Cuts of meat and sausages hang over a wood fire from a round shaft. This is the hook for them.

- The shaft is 30 mm in diameter and turns now and then; the hook must stay on it. Datum: the shaft's axis.
- A beam runs along the shaft, with its underside 60 mm above the datum. The hook has to go on and off by hand in that gap.
- The cooking grate below comes up to 207 mm under the datum.
- Load: 5 kg.
- The lower end must pierce raw meat and hold it.
- Touches food, hangs in smoke and fat, and goes through a dishwasher.
- 1,200 a year.

Food, heat and the dishwasher call for bare 304. Wire of 5 mm, bent on a CNC bender, needs no tooling of its own.

The upper bend has a 21 mm centre-line radius, so 37 mm is open inside and the 30 mm shaft passes. Its free leg is only 10 mm long. To come off, the hook rises about 29 mm, which brings its top to 49 mm above the axis, under the beam at 60 mm.

The lower bend, at 17 mm radius, turns the other way, with a 22 mm leg for the meat. Overall the hook is about 117 mm long and stays well above the grate.

At 5 kg, 49 N on a lever of at most 21 mm gives about 1 Nm, or 84 MPa.

The tip is ground from both sides at 8° to a 0.4 mm edge, which pierces meat. Tumbling takes off the burrs.

CAD program (CadQuery, mm):

```python
"""S hook, lying in the xy plane with its upper bend towards +x.

The origin is the end of the upper bend's free leg. When the hook hangs, the
shaft's axis (the brief's datum) runs along z through about x = 13, y = 19.
"""

from math import cos, radians, sin, tan
import cadquery as cq

HOOK_D = 5
HOOK_R = 21
HOOK_POINT = 8
HOOK_LAND = 0.4
HOOK_PATH = [(10, 180, HOOK_R), (74, -180, 17), (22, 0, 0)]
HOOK_TIP = (HOOK_PATH[0][0] - HOOK_PATH[1][0] + HOOK_PATH[2][0], 2 * (HOOK_R + HOOK_PATH[1][2]))


def wire(d, path):
    """Rod bent in the xy plane from the origin along +x; path: (straight, bend angle, radius)."""
    line = cq.Workplane("XY")
    heading = 0
    for straight, angle, radius in path:
        if straight:
            line = line.polarLine(straight, heading)
        if angle:
            chord = 2 * radius * sin(radians(abs(angle) / 2))
            toward = radians(heading + angle / 2)
            line = line.tangentArcPoint((chord * cos(toward), chord * sin(toward)))
            heading += angle
    return cq.Workplane("YZ").circle(d / 2).sweep(line.wire())


x, y = HOOK_TIP
# ground point
bevel = (
    cq.Workplane("XZ", origin=(0, y, 0))
    .polyline([
        (x, HOOK_LAND / 2),
        (x, HOOK_D),
        (x - 20, HOOK_D),
        (x - 20, HOOK_LAND / 2 + 20 * tan(radians(HOOK_POINT))),
    ])
    .close()
    .extrude(HOOK_D, both=True)
)
hook = wire(HOOK_D, HOOK_PATH).cut(bevel).cut(bevel.mirror("XY"))

result = hook
```
